Two of these, left and right, join the front and rear cross rails of the frame that carries a robot's tray: 400 a year.

Measure from the rear face of the front rail. The rear rail's front face is at 294. Both cross rails are 30 mm square tubes, and everything is welded. The hood lies on top of the cross rails, and the side rails are welded in 1 mm lower. From above, M5 screws hold the hood and a button bracket at 57, 127 and 249; nobody can hold a nut inside.

Under the rail, at 21.5 and 198.5, sit the M6 nuts that clamp the batteries. They must be tightened from above with a 10 mm socket about 14 across. On the right-hand rail, a small lug for a plug socket is welded to the inner face.

When the robot brakes with 120 kg on the tray, each rail sees about 220 N along its length and 15 N m at its ends.

The neighbours are 30 mm square tubes, so the same section gives full-width welds: S235, 2 mm wall, sawn to 294.

For the screws, three 7 mm holes go through the top wall only and take M5 blind rivet nuts, which need no access from inside. Their heads, 1 mm high, fill the step up to the hood. For the batteries, 16 mm holes pass through both walls at 21.5 and 198.5, so the 10 mm socket, about 14 across, reaches the nuts straight through the rail.

Those large holes are the weakest sections. They cut the tube's section modulus from about 1,810 to about 980 mm³. Even if the full 15 N m reached them, the stress would be about 15 MPa.

All holes lie on the centre line of the top face. The same piece therefore serves left and right, and the inner face stays plain for the lug.

The part in CadQuery (millimetres):

```python
"""Side rail. Origin in the middle of its length; z runs rearward and y up, so the front rail's rear face is at z = -147.
The _Y values count rearward from the middle of the robot's tray, where that face is at -89."""

import cadquery as cq

FRONT_POST_Y, REAR_POST_Y = -104, 220
BUTTON_Y = 3
TUBE = 30
TUBE_WALL = 2
RIVET_HOLE = 7
SIDE_RAIL_L, SIDE_RAIL_Y = REAR_POST_Y - FRONT_POST_Y - TUBE, (REAR_POST_Y + FRONT_POST_Y) / 2
ROOF_SCREW_Y = (BUTTON_Y - 35, BUTTON_Y + 35, 160)
NUT_KEY_HOLE = 16  # through the side rails, over the batteries' tie nuts
BATTERY_Y = (-67.5, 109.5)


def tube(length):
    bore = TUBE - 2 * TUBE_WALL
    outside = cq.Workplane("XY").box(TUBE, TUBE, length).edges("|Z").fillet(2 * TUBE_WALL)
    inside = cq.Workplane("XY").box(bore, bore, length).edges("|Z").fillet(TUBE_WALL)
    return outside.cut(inside)


roof_screw_holes = (
    cq.Workplane("XZ")
    .pushPoints([(0, y - SIDE_RAIL_Y) for y in ROOF_SCREW_Y])
    .circle(RIVET_HOLE / 2)
    .extrude(-TUBE)  # upwards, through the top wall only
)
nut_key_holes = (
    cq.Workplane("XZ")
    .pushPoints([(0, y - SIDE_RAIL_Y) for y in BATTERY_Y])
    .circle(NUT_KEY_HOLE / 2)
    .extrude(TUBE, both=True)
)
rail = tube(SIDE_RAIL_L).cut(roof_screw_holes).cut(nut_key_holes)

result = rail
```
